- Keeps dirt in a robot's dust bin when the fan stops and when the bin is carried to the waste. The airflow must open it unaided.
- Datum: x from the bin's centre line, y rearward from the robot's middle.
- Inlet: a hole in a flat polycarbonate shelf, x ±44.5, y -32.5 to -23.5. Air comes up through it.
- The bin's front wall stands at y -36 and its side walls at x ±58.
- Dirt should be thrown rearward, where the bin is deep.
- Headroom over the shelf: 14.
- Fine dust, hair and grit; the bin may be rinsed.
- 150,000 a year.

A rubber sheet can be both valve and hinge, so there is no pin for hair to wrap round. EPDM stands rinsing, and a flat shape is cut from the roll on a steel-rule die.

The sheet is 0.5 mm thick. Bending stiffness grows with the cube of thickness, so 1 mm would be eight times as stiff for the same airflow to lift. The opening angle is still to be tested with the fan.

It measures 94 x 16.3 mm. That laps the hole by 2.5 mm at each side and 4 mm at the rear, enough to lie shut on the flat shelf. The front 2.8 mm is glued down ahead of the hole, from y -35.8 to -33. The free part therefore bends up from the front and opens toward the deep end. It is 13.5 mm long, so even upright it stays under the 14 mm of headroom. The corners are rounded to 1 mm.

CAD program (FreeCAD, mm):

```python
"""Bin flap, lying shut. z = 0 is the floor under the robot, and the top of the bin's shelf is at z = 30.2."""

import FreeCAD as App
import Part
from FreeCAD import Vector

SHELL = 2.2  # wall of the bin
SLOT = (45, -33, -23)  # suction slot in the robot's underside: half width, front, rear; the bin's hole is 0.5 smaller all round
BIN_Z = (28, 13, 31.5, 47.1)  # undersides of the front, the deep part and the rear; rim
FLAP_T = 0.5
FLAP_Y = (-35.8, -33, -19.5)


def oblong(x0, x1, y0, y1, z0, z1, radius=0):
    """A block between limits, with its upright edges rounded."""
    block = Part.makeBox(x1 - x0, y1 - y0, z1 - z0, Vector(x0, y0, z0))
    if radius > 0:
        upright = [e for e in block.Edges if e.BoundBox.XLength < 0.01 and e.BoundBox.YLength < 0.01]
        block = block.makeFillet(radius, upright)
    return block


z = BIN_Z[0] + SHELL

result = oblong(-SLOT[0] - 2, SLOT[0] + 2, FLAP_Y[0], FLAP_Y[2], z, z + FLAP_T, 1)
Part.show(result)
```
